- Job: keeps two caster arm plates apart where a one-sided wheel axle passes through them.
- Plates: aluminium 6061, 7.94 mm thick, inner faces 50.8 mm apart, with 20 mm reamed holes in line. Their ends are rounded at 28 mm radius about the hole.
- Axle: 20 mm, clamped through both plates by an M16 nut with about 18 kN.
- The wheel's middle lies 79 mm outside the outer plate's outer face and carries 640 N, with jolts to three times that.
- Runs at axle height in mud and wet crop, without maintenance.
- 20 a year.

The wheel hangs on one side, so the axle only stays square if the nut can clamp both plates hard. The spacer carries that clamping force as a plain column.

Drawn 304 tube, 25.4 mm outside and 20.58 mm inside, has a section of 174 mm²: 18,000 / 174 = 103 MPa, about half of what it yields at. Its bore passes the axle with 0.6 mm to spare as drawn, so nothing has to be bored. The only work is to face both ends parallel at 50.8 mm and break the edges by 0.3 mm. What remains of each end face presses on the aluminium with 18,000 / 131 = 138 MPa, which 6061-T6 carries.

Stainless needs no coating, which would creep under the clamp and loosen the nut.

CAD program (CadQuery, mm):

```python
"""Arm spacer."""

import cadquery as cq

AXLE_SPACER_D, AXLE_SPACER_BORE = 25.4, 20.58
CASTER_TUBE = 50.8


def half_section(*points):
    """A turned piece's half section, as (radius, z)."""
    return cq.Workplane("XZ").polyline(points).close()


def bush_section(bore, d, length, lead):
    """A plain ring's half section, all four edges broken."""
    a, b = bore / 2, d / 2
    return half_section((a + lead, 0), (b - lead, 0), (b, lead), (b, length - lead), (b - lead, length), (a + lead, length), (a, length - lead), (a, lead))


length = CASTER_TUBE

result = bush_section(AXLE_SPACER_BORE, AXLE_SPACER_D, length, 0.3).revolve(360, (0, 0, 0), (0, 1, 0))
```
